Loose pieces 5 mm across or larger must not fall from a process chamber into a vacuum pump, whose blades turn 11.5 mm below this guard. It lies on a flat seat, 250 mm across inside and 261 mm outside, under a sprung wire ring that presses on it outside a 258 mm circle, and the wire's groove leaves 0.5 mm above the seat. The blades alone are estimated to pump 950 L/s of nitrogen and at least 750 must remain; users lift the guard out from above to clean it, it meets process gas at up to 100 °C, and 400 a year are needed.

Stopping 5 mm pieces and passing gas pull against each other, so the holes are as large as the limit allows and the webs narrow. Hexagons 4.2 mm across flats measure 4.2 / cos 30° = 4.85 mm across corners, which still stops a 5 mm piece.

The webs are 0.8 mm wide, more than the 0.5 mm sheet is thick. The open share is (4.2 / 5)² = 71%; webs of 1 mm would leave (4.2 / 5.2)² = 65%. I expect the screen to take about a tenth of the speed and leave about 850 L/s, which has to be tested.

It is laser cut from stainless steel 304, which stands process gas and repeated cleaning. The disc is 260.6 mm across, 0.2 mm clear of the seat's wall all round. The holes stop inside the 250 mm opening, so a plain rim about 5 mm wide lies on the seat and under the wire.

The model, in build123d:

```python
"""Screen."""

from math import cos, hypot, radians, sin, sqrt, tan
from build123d import *
from build123d.topology import SkipClean

screen_r = 130.3
screen_t = 0.5
mesh_r = 125
mesh_pitch = 5
mesh_web = 0.8


def polar(r, angle, z=0):
    return (r * cos(radians(angle)), r * sin(radians(angle)), z)


def mesh_rows():
    """The middles of the screen's hexagons, row by row."""
    span = range(-int(mesh_r / mesh_pitch * 1.2), int(mesh_r / mesh_pitch * 1.2) + 1)
    grid = [[((i + j % 2 / 2) * mesh_pitch, j * mesh_pitch * sqrt(3) / 2) for i in span] for j in span]
    rows = [[p for p in row if hypot(*p) < mesh_r - mesh_pitch / 2] for row in grid]
    return [row for row in rows if row]


def make_screen():
    """A twelfth of the mesh, mirrored and patterned."""
    with BuildPart() as sector:
        with BuildSketch():
            Circle(screen_r)
            Polygon((0, 0), (2 * screen_r, 0), polar(2 * screen_r, 30)[:2], align=None, mode=Mode.INTERSECT)
            with Locations([(x, y) for row in mesh_rows() for x, y in row if -1 < y < x * tan(radians(30)) + 1]):
                RegularPolygon((mesh_pitch - mesh_web) / 2, 6, major_radius=False, rotation=30, mode=Mode.SUBTRACT)
        extrude(amount=screen_t)
    first, *others = [place * side for place in PolarLocations(0, 6) for side in (sector.solid(), sector.solid().mirror(Plane.XZ))]
    with SkipClean():
        return first.fuse(*others, glue=True)


result = make_screen()
```
